In a disc brake, the tongues of two pads push against an open slot in a cast aluminium post. This part lines the slot so that the tongues slide on it and don't wear the casting.

Datum: the middle of the slot's floor.
- Slot: 15 mm wide, 5.5 deep, 31.5 long (27 along the flank farther from the axle, which starts 4.5 mm nearer the wheel), open at both ends, floor corners R1.5. The mouth's edge nearer the axle has a 1.5 mm chamfer.
- The axle's centre is 43 mm from the datum out through the mouth, and 122.5 mm sideways.
- A disc of 133.5 mm radius and 5 mm thickness turns in an 8 mm notch across the slot, centred 1.75 mm from the datum toward the wheel.
- Tongues: 14 mm wide, 4 thick, flat over 10 mm at the end. They stop 0.4 mm from the bare floor.
- Load: 3,350 N from each tongue onto the floor.
- New pads enter from the mouth, and the part must stay in place without them.
- Salt spray and heat. 20,000 a year.

Only 0.4 mm is free under the tongue, so this is a 0.3 mm strip of 301 spring stainless, blanked and formed. It leaves 0.1 mm of play. The load only squeezes it flat: 3,350 N / (10 x 4 mm) = 84 MPa.

The section is a channel. Its bends are R1.2 inside and so R1.5 outside, like the slot's corners. The legs splay 4°, which puts their ends about 0.25 mm a side beyond the flanks when free, and that grip holds the clip with the pads out. The leg nearer the axle ends in a 45° flare over the chamfer, to lead a new tongue in.

A 4 mm tab hooks over each end of the post, with 1.2 mm of clearance, so the clip can't creep out lengthwise.

The disc needs an 8 mm notch through the floor and the inner leg. A 3 mm web of the outer leg joins the two halves, and passes about 1.7 mm outside the disc's rim once the leg lies against its flank.

CAD program (OpenSCAD, mm):

```openscad
// Abutment clip. A channel that lines the pads' seat, notched for the disc: its legs spring against the flanks, a tab hooks over each end.

$fn = 96;

DISC_T = 5;
DISC_Z = -27;
DISC_SLOT = DISC_T + 3;
SEAT_W = 15;
POST_Z = [-41, -9.5];
STRIP_T = 0.3;
STRIP_R = 1.2;
LINER_LEG = 4.8;
LINER_SPLAY = 4;
LINER_FLARE = 1.8;
LINER_TAB = 2.5;
LINER_TAB_W = 4;

function unit(v) = v / norm(v);
function heading(v) = atan2(v.y, v.x);
function left(a) = [-sin(a), cos(a)];

// The arc round corner b of the path a-b-c, d to the left of the middle line.
function bend(a, b, c, d) =
    let (
        r = STRIP_R + STRIP_T / 2,
        u = unit(b - a),
        v = unit(c - b),
        turn = atan2(cross(u, v), u * v),
        centre = b + unit(v - u) * r / cos(turn / 2),
        steps = ceil(abs(turn) / 360 * $fn)
    )
    [for (i = [0:steps]) centre + (d - sign(turn) * r) * left(heading(u) + turn * i / steps)];

// One side of the strip, d to the left of the middle line.
function side(points, d) =
    let (n = len(points) - 1)
    concat(
        [points[0] + d * left(heading(points[1] - points[0]))],
        [for (i = [1:n - 1]) each bend(points[i - 1], points[i], points[i + 1], d)],
        [points[n] + d * left(heading(points[n] - points[n - 1]))]
    );

function reversed(list) = [for (i = [len(list) - 1:-1:0]) list[i]];

// A bent strip round its middle line.
module strip(points, width) {
    linear_extrude(height = width, center = true)
        polygon(concat(side(points, STRIP_T / 2), reversed(side(points, -STRIP_T / 2))));
}

LINER_L = POST_Z[1] - POST_Z[0];
LINER_Y = (SEAT_W - STRIP_T) / 2;
LINER_ROOT = [-STRIP_T / 2, LINER_Y - 0.05];
LINER_TIP = [LINER_ROOT.x - LINER_LEG * cos(LINER_SPLAY), LINER_ROOT.y + LINER_LEG * sin(LINER_SPLAY)];
LINER_KNEE = [
    LINER_ROOT.x + (0.7 - LINER_LEG) * cos(LINER_SPLAY),
    -LINER_ROOT.y + (0.7 - LINER_LEG) * sin(LINER_SPLAY)
];
LINER = [
    LINER_TIP,
    LINER_ROOT,
    [LINER_ROOT.x, -LINER_ROOT.y],
    LINER_KNEE,
    [LINER_KNEE.x - LINER_FLARE, LINER_KNEE.y - LINER_FLARE]
];
LINER_TAB_Z = LINER_L / 2 + STRIP_R + STRIP_T / 2;
LINER_END = [
    [LINER_TAB, -LINER_TAB_Z],
    [-STRIP_T / 2, -LINER_TAB_Z],
    [-STRIP_T / 2, LINER_TAB_Z],
    [LINER_TAB, LINER_TAB_Z]
];
LINER_SLOT_Z = DISC_Z - (POST_Z[0] + POST_Z[1]) / 2;
LINER_WEB = 3; // the web of the outer leg passes outside the disc

module channel() {
    strip(LINER, LINER_L - 1);
}

module tabs() {
    rotate([90, 0, 0])
        strip(LINER_END, LINER_TAB_W);
}

module notch() {
    web = LINER_TIP.x + LINER_WEB;
    translate([0, 0, LINER_SLOT_Z])
        linear_extrude(height = DISC_SLOT, center = true)
            polygon([
                [-SEAT_W, -SEAT_W],
                [1, -SEAT_W],
                [1, SEAT_W],
                [web, SEAT_W],
                [web, 0],
                [-SEAT_W, 0]
            ]);
}

difference() {
    union() {
        channel();
        tabs();
    }
    notch();
}
```
